A steriliser's lid hangs from a beam that swings sideways about this post and is held down by it. Heights start at the post's seat.

Below, the seat is a 70 mm milled face on a steel plate, 19.5 mm thick there, with a 24.5 mm hole and a 5 mm dowel, which stands 6 mm proud 20 mm from the axis. There are 80 mm free underneath. At 14.5 mm the post passes a deck with a 58 mm hole, closed by a soft seal for a 55 mm diameter.

The beam turns on two bronze bushes of 40 mm bore, which with their 52 mm flanges reach from height 60.5 to 112.5. Their bores are chamfered 0.6 mm at the ends. A 12 mm cap above keeps the beam down with 0.4 mm of play. It has a 16.5 mm centre hole and two 4 mm pins at ±11.5 mm, in line with the dowel, and it takes the knock of the swing's end stop.

At the water test the beam pulls up with 20.5 kN. In misuse, 6.4 kN pushes the beam up 253 mm from the axis. Steam and drips reach the post. 600 a year.

Misuse sizes this post: 6.4 kN × 253 mm = 1.6 kN·m. On a 40 mm journal that is about 260 MPa, which C45 survives. It is turned in one piece and nickel-plated against drips.

The journal is 39.95 mm, which leaves 0.05 mm in the bushes. It runs from 60.5 to 112.9 mm, so the cap clamps on its end and leaves the beam 0.4 mm of play. Below it the body is 55 mm thick, and its shoulder carries the lower bush's flange. Misuse bends the post hardest at the corner between journal and shoulder. Left sharp, that corner would be a notch under the full 260 MPa, where a crack can start. So it has a 0.4 mm radius; the 0.6 mm chamfer in the bush clears that.

The wide foot also spares the stud. Tipping over its outer edge, 6.4 kN × 280.5 / 27.5 puts 65 kN in the M24 thread, about 185 MPa on 353 mm². The stud is 50 mm long, enough for plate, washer and nut.

An M16 thread, 26 mm deep, holds the cap. At the water test its screw sees 20.5 kN / 157 mm² = 131 MPa. A dowel hole in the foot and two pin holes in the top keep post and cap from turning when the beam hits its stop.

CAD program (build123d, mm):

```python
"""Pivot post."""

from math import radians, sin, tan
from build123d import *

DECK = 735
HEADER_TOP = DECK - 14
POST_D, POST_STUD, POST_H = 55, 50, 110
POST_Z = HEADER_TOP - 0.5
DOWEL_D, DOWEL_R = 5, 20  # keys the post to the plate under it
EYE = (49, 95)
BUSH = (40, 46, 20, 52, 3)
JOURNAL_D, ROOT_R = 39.95, 0.4  # the chamfer of the bush's bore clears the radius at the journal's root
CAP_Z = EYE[1] + BUSH[4] + 0.4
CAP_BOLT = (16, 2, 26)
CAP_PINS = (-11.5, 11.5)
CAP_PIN_D = 4
POST_FOOT = [(0, -POST_STUD), (10, -POST_STUD), (12, 2 - POST_STUD), (12, 0), (POST_D / 2, 0)]
POST_TOP, POST_SEAT, JOURNAL_TOP = (DECK - POST_Z + z for z in (POST_H, EYE[0] - BUSH[4], CAP_Z))
PIVOT_POST = POST_FOOT + [(POST_D / 2, POST_SEAT - 1), (POST_D / 2 - 1, POST_SEAT), (JOURNAL_D / 2, POST_SEAT, ROOT_R), (JOURNAL_D / 2, JOURNAL_TOP - 1), (JOURNAL_D / 2 - 1, JOURNAL_TOP), (0, JOURNAL_TOP)]


def path(points, close=False):
    """Straight lines through (x, y), rounded where a point has a radius as its third number."""
    edges, ends = [], [Vector(*p[:2]) for p in points]
    for i, p in enumerate(points):
        if len(p) == 2:
            edges.append([ends[i]])
            continue
        a, b = ((ends[k % len(ends)] - ends[i]).normalized() for k in (i - 1, i + 1))
        half = radians(a.get_angle(b)) / 2
        edges.append([ends[i] + a * p[2] / tan(half), ends[i] + (a + b).normalized() * p[2] * (1 / sin(half) - 1), ends[i] + b * p[2] / tan(half)])
    lines = [Edge.make_line(a[-1], b[0]) for a, b in zip(edges, edges[1:] + edges[:close])]
    return Wire(lines + [Edge.make_three_point_arc(*e) for e in edges if len(e) == 3])


def shape(points):
    return Face(path(points, True))


def turned(profile, mode=Mode.ADD):
    revolve(Plane.XZ * shape(profile), Axis.Z, mode=mode)


def drill(d, depth, places, way=(0, 0, -1), point=False):
    """Holes from each place along the way; a blind one ends in the drill's point."""
    hole = Solid.revolve(Plane.XZ * shape([(0, 0), (d / 2, 0), (d / 2, depth), (0, depth + point * d / 2 / tan(radians(59)))]), 360, Axis.Z)
    add([Plane(at, z_dir=way).location * hole for at in places], mode=Mode.SUBTRACT)


def tapped(d, pitch, depth, places, way=(0, 0, -1)):
    drill(d - pitch, depth + 3 * pitch, places, way, point=True)
    drill(d, depth, places, way)


with BuildPart() as post:
    turned(PIVOT_POST)
    drill(DOWEL_D + 0.1, 8, [(DOWEL_R, 0, 0)], (0, 0, 1), point=True)
    tapped(*CAP_BOLT, [(0, 0, JOURNAL_TOP)])
    drill(CAP_PIN_D + 0.1, 10, [(x, 0, JOURNAL_TOP) for x in CAP_PINS], point=True)

result = post.part
```
